Please design the open chassis of a small tracked table robot. Datum: robot centre at table level, y rearward, z up; sides alike.

- Servo: case 12.2 x 23, long side upright, top at x 29.3. Ears' outer faces at x 25.3, screw holes 28 apart. Shaft at y 28, z 20.6, 5.4 below case centre. Towers to x 32.8: Ø12 on the shaft, Ø5.4 6 above.
- Idler: M3 screw at y -22, z 20.6, sliding 2 forward, 1 back; Ø12 collar outside, Ø12 x 1 washer and locknut inside, clamped at 830 N.
- Wheels begin at x 33.6.
- Battery: 58 x 31 x 30, centred at y 1.
- Head: 62.4 x 75.4, seated at z 42.6. Barbs 8.8 wide at x ±21.2 in front and x 0 behind reach y ±37.5 at z 38. It tips forward to open.

Underside at z 5.3 or higher. A hand presses the head with 50 N. Indoors; 100 yearly.

One hundred a year suits a printed PLA tub, built floor down so that the pillars rise from the floor. It is 66 mm wide, leaving 0.6 mm to each wheel, with 1.6 mm walls and its underside at 6 mm.

Four pillars do most of the work. They carry the head at 42.6 mm, leave a 31.6 mm bay for the battery, and hold the axles. The rear ones have pockets with 0.3 mm on either side of the servo case; a short sloped corbel narrows the bridge above it.

In the front ones a slot lets the idler screw slide. Between collar and washer I leave 3.5 mm of solid wall, so 830 N presses at about 10 MPa. The washer enters by a slit from the battery bay, and a 5.8 mm channel stops the locknut turning.

Ridges on the end walls overlap the barbs by 0.6 mm. The front pillars are cut back behind the barbs so the head can tip.

The model, in CadQuery:

```python
"""Body."""

import math
import cadquery as cq

FIT = 0.2  # a side, between a print and what is pushed into it
ROOM = 0.3  # a side, round a bought unit that drops in
LEAD_IN = 0.4
PITCH = 12.5  # pin to pin, with the hinges' play pulled out
LINK_T = 4
TREAD_H = 2.3
TEETH = 8
RUN_LINKS = 4  # between the axles
STEP = 360 / TEETH
PITCH_R = PITCH / 2 / math.sin(math.radians(STEP / 2))
AXLE_Z = PITCH_R + LINK_T / 2 + TREAD_H
IDLER_Y = -22  # with a new track
DRIVE_Y = IDLER_Y + RUN_LINKS * PITCH  # rear drive
BODY_W, BODY_L = 66, 79
BODY_Z, RIM_Z = 6, 44
BODY_WALL, FLOOR_T = 1.6, 2
BODY_CORNER, BODY_FOOT, FLOOR_CHAMFER = 4.4, 2.4, 1.2
FLOOR_Z = BODY_Z + FLOOR_T
SIDE_X, END_Y = BODY_W / 2 - BODY_WALL, BODY_L / 2 - BODY_WALL  # inside faces
SEAT_Z, PILLAR_FRONT = 42.6, -32  # the head stands on four pillars
HEAD_L = 2 * (END_Y - FIT)
STEP_DEPTH = 1.2
TAB_X, TAB_W = 21.2, 8.8
TAB_Y = HEAD_L / 2 - STEP_DEPTH  # outer face
TABS = [(-TAB_X, -1), (TAB_X, -1), (0, 1)]  # x and end
BARB_Z = 38
BARB = 1
BARB_LAND = 0.4
BARB_BACK = 1
CATCH, CATCH_PLAY, CATCH_RAMP, CATCH_W = 0.6, 0.2, 2.6, 13
TAB_SWING = 10  # room behind the front tabs
SERVO_L, SERVO_W, SERVO_H = 23, 12.2, 22.5
TOWER_TOP = 26
EAR_AT = 16
EAR_T = 2.5
EAR_HOLES = 28
SERVO_MID = (SERVO_L - SERVO_W) / 2  # from the shaft to the case's middle
IDLE_TOWER_AT, IDLE_TOWER_D = 6, 5.4
SERVO_X = BODY_W / 2 - FIT - TOWER_TOP  # the case's bottom
EAR_X = SERVO_X + EAR_AT
PILLAR_X = EAR_X + EAR_T  # the pillars' inner faces
SERVO_SCREW_SUNK = 1.9
SERVO_SCREW_X = BODY_W / 2 - SERVO_SCREW_SUNK
SERVO_SCREWS = [SERVO_MID + way * EAR_HOLES / 2 for way in (-1, 1)]  # above the shaft
CORBEL_H, CORBEL_ANGLE = 0.6, 33  # they shorten the bridge over the case
SCREW_HOLE = 2.4
SCREW_HEAD_HOLE = 4.6
COLLAR_D = 12
COLLAR_SUNK = 1
SLOT_FRONT, SLOT_REAR = IDLER_Y - 2, IDLER_Y + 1  # forward it takes up 4 mm of wear, back it gives slack for the closing pin
AXLE_WALL = 3.5
COLLAR_X = BODY_W / 2 - COLLAR_SUNK
AXLE_HOLE = 3.4
NUT_POCKET_AF = 5.8
BACKING_D, BACKING_T, BACKING_X = 12, 1, COLLAR_X - AXLE_WALL  # a penny washer under the nut
NUT_X = BACKING_X - BACKING_T
HOLDER_L = 58
HOLDER_W = 31
HOLDER_Y = 1
RIB_W, RIB_H, BAY_LEAD_IN = 4, 20, 1
BAY_L = HOLDER_W + 2 * ROOM  # between the pillars


def inner_chamfer(outer, wall):
    """The chamfer inside a wall of even thickness."""
    return outer - wall * (2 - math.sqrt(2))


def row(count, pitch):
    return [(k - (count - 1) / 2) * pitch for k in range(count)]


def side_plane(x):
    """Across the robot at x, looking to the right: its x is the robot's y, its y is up."""
    return cq.Workplane("YZ", origin=(x, 0, 0))


def end_plane(x, end):
    """A section along the robot at x: its x points toward that end, its y is up."""
    return cq.Workplane(cq.Plane(origin=(x, 0, 0), xDir=(0, end, 0), normal=(end, 0, 0)))


corner = inner_chamfer(BODY_CORNER, BODY_WALL)
room = (
    cq.Workplane("XY", origin=(0, 0, FLOOR_Z))
    .rect(2 * SIDE_X, 2 * END_Y)
    .extrude(RIM_Z - FLOOR_Z)
    .edges("|Z")
    .chamfer(corner)
    .faces("<Z")
    .edges()
    .chamfer(FLOOR_CHAMFER)
)
body = (
    cq.Workplane("XY", origin=(0, 0, BODY_Z))
    .rect(BODY_W, BODY_L)
    .extrude(RIM_Z - BODY_Z)
    .edges("|Z")
    .chamfer(BODY_CORNER)
    .faces("<Z")
    .edges()
    .chamfer(BODY_FOOT)
    .cut(room)
    .faces(">Z")
    .wires(cq.selectors.LengthNthSelector(0))
    .edges()
    .chamfer(LEAD_IN)
)

# Pillars before and behind the battery: the front one carries the idler, the rear one the servo
bay_front, bay_rear = (HOLDER_Y + y for y in row(2, BAY_L))
front_pillar = (
    cq.Workplane("XY", origin=(0, 0, FLOOR_Z))
    .polyline([(PILLAR_X, PILLAR_FRONT), (SIDE_X, PILLAR_FRONT), (SIDE_X, bay_front), (PILLAR_X, bay_front)])
    .close()
    .extrude(SEAT_Z - FLOOR_Z)
    .faces(">Z")
    .edges(">Y")
    .chamfer(BAY_LEAD_IN)
)
rear_pillar = (
    cq.Workplane("XY", origin=(0, 0, FLOOR_Z))
    .polyline([(PILLAR_X, bay_rear), (SIDE_X, bay_rear), (SIDE_X, END_Y - corner), (SIDE_X - corner, END_Y), (PILLAR_X, END_Y)])
    .close()
    .extrude(SEAT_Z - FLOOR_Z)
    .faces(">Z")
    .edges("<Y")
    .chamfer(BAY_LEAD_IN)
)
fittings = front_pillar.union(rear_pillar)
# Ribs at the battery's end, in the corners of its bay
rib_x = HOLDER_L / 2 + ROOM
for y in row(2, BAY_L - RIB_W):
    rib = (
        cq.Workplane("XZ", origin=(0, HOLDER_Y + y, 0))
        .polyline([(rib_x, FLOOR_Z), (SIDE_X, FLOOR_Z), (SIDE_X, FLOOR_Z + RIB_H + SIDE_X - rib_x), (rib_x, FLOOR_Z + RIB_H)])
        .close()
        .extrude(RIB_W / 2, both=True)
    )
    fittings = fittings.union(rib)
body = body.union(fittings).union(fittings.mirror("YZ"))

# Catches for the head's tabs: each a ridge with a ramp above and below; the end walls spring to let the barbs by
nose, slope = TAB_Y + BARB - CATCH, BARB_BACK / BARB
land = BARB_Z + CATCH_PLAY + CATCH * slope
for x, end in TABS:
    catch = (
        end_plane(x, end)
        .polyline([(END_Y, land - (END_Y - nose) * slope), (END_Y, land + BARB_LAND + CATCH_RAMP), (nose, land + BARB_LAND), (nose, land)])
        .close()
        .extrude(CATCH_W / 2, both=True)
    )
    body = body.union(catch)
# The front pillars are relieved, so that the tabs swing past them however far the head is tipped
body = body.cut(
    cq.Workplane("XY", origin=(0, PILLAR_FRONT + TAB_SWING / 2, SEAT_Z - TAB_SWING))
    .box(2 * (TAB_X + FIT + ROOM) + TAB_W, TAB_SWING, TAB_SWING, centered=(True, True, False))
)

# Pocket for the servo's case, opening for its gear tower, screw holes
case_w, case_top = SERVO_W / 2 + ROOM, AXLE_Z + SERVO_MID + SERVO_L / 2
case_bottom = case_top - SERVO_L - ROOM
bridge_w = case_w - CORBEL_H / math.tan(math.radians(CORBEL_ANGLE))
case = (
    side_plane(PILLAR_X)
    .polyline([
        (DRIVE_Y - case_w, case_bottom),
        (DRIVE_Y + case_w, case_bottom),
        (DRIVE_Y + case_w, case_top),
        (DRIVE_Y + bridge_w, case_top + CORBEL_H),
        (DRIVE_Y - bridge_w, case_top + CORBEL_H),
        (DRIVE_Y - case_w, case_top),
    ])
    .close()
    .extrude(SERVO_H - EAR_AT - EAR_T + ROOM)
)
screws = [(DRIVE_Y, AXLE_Z + up) for up in SERVO_SCREWS]
tower = (
    side_plane(PILLAR_X)
    .moveTo(DRIVE_Y, AXLE_Z)
    .circle(SERVO_W / 2 + FIT)
    .extrude(BODY_W / 2)
    .moveTo(DRIVE_Y, AXLE_Z + IDLE_TOWER_AT)
    .circle(IDLE_TOWER_D / 2 + ROOM)
    .extrude(BODY_W / 2)
)
screw_holes = side_plane(PILLAR_X).pushPoints(screws).circle(SCREW_HOLE / 2).extrude(BODY_W / 2)
screw_heads = (
    side_plane(SERVO_SCREW_X)
    .pushPoints(screws)
    .circle(SCREW_HEAD_HOLE / 2)
    .extrude(BODY_W / 2)
    .moveTo(DRIVE_Y, AXLE_Z + SERVO_SCREWS[0] / 2)
    .rect(SCREW_HEAD_HOLE, -SERVO_SCREWS[0])
    .extrude(BODY_W / 2)
)

# Slot for the idler's M3 screw, and a guide with a lead-in for the sleeve's collar
idler, travel = (SLOT_FRONT + SLOT_REAR) / 2, SLOT_REAR - SLOT_FRONT
axle_slot, collar_guide = (
    side_plane(x).moveTo(idler, AXLE_Z).slot2D(travel + width, width).extrude(BODY_W / 2 - x)
    for x, width in ((BACKING_X, AXLE_HOLE), (COLLAR_X, COLLAR_D + 2 * FIT))
)

# The backing washer slides in a slit from the battery's bay, and a channel keeps the locknut from turning
slit_w = BACKING_D + 2 * FIT
backing_slit = (
    side_plane(BACKING_X)
    .moveTo((SLOT_FRONT + bay_front) / 2, AXLE_Z)
    .slot2D(bay_front - SLOT_FRONT + slit_w, slit_w)
    .extrude(-BACKING_T - ROOM)
)
nut_channel = (
    side_plane(PILLAR_X)
    .moveTo(idler, AXLE_Z)
    .rect(travel + NUT_POCKET_AF / math.cos(math.radians(30)) + 2 * FIT, NUT_POCKET_AF)
    .extrude(NUT_X - PILLAR_X)
    .edges("|X")
    .chamfer(1)
)

for opening in (case, tower, screw_holes, screw_heads, axle_slot, collar_guide, backing_slit, nut_channel):
    body = body.cut(opening).cut(opening.mirror("YZ"))

# The lead-in of the collars' guides
body = (
    body.faces("<X or >X")
    .edges(cq.selectors.BoxSelector((-BODY_W, PILLAR_FRONT, FLOOR_Z), (BODY_W, 0, SEAT_Z), boundingbox=True))
    .chamfer(LEAD_IN)
)

result = body
```
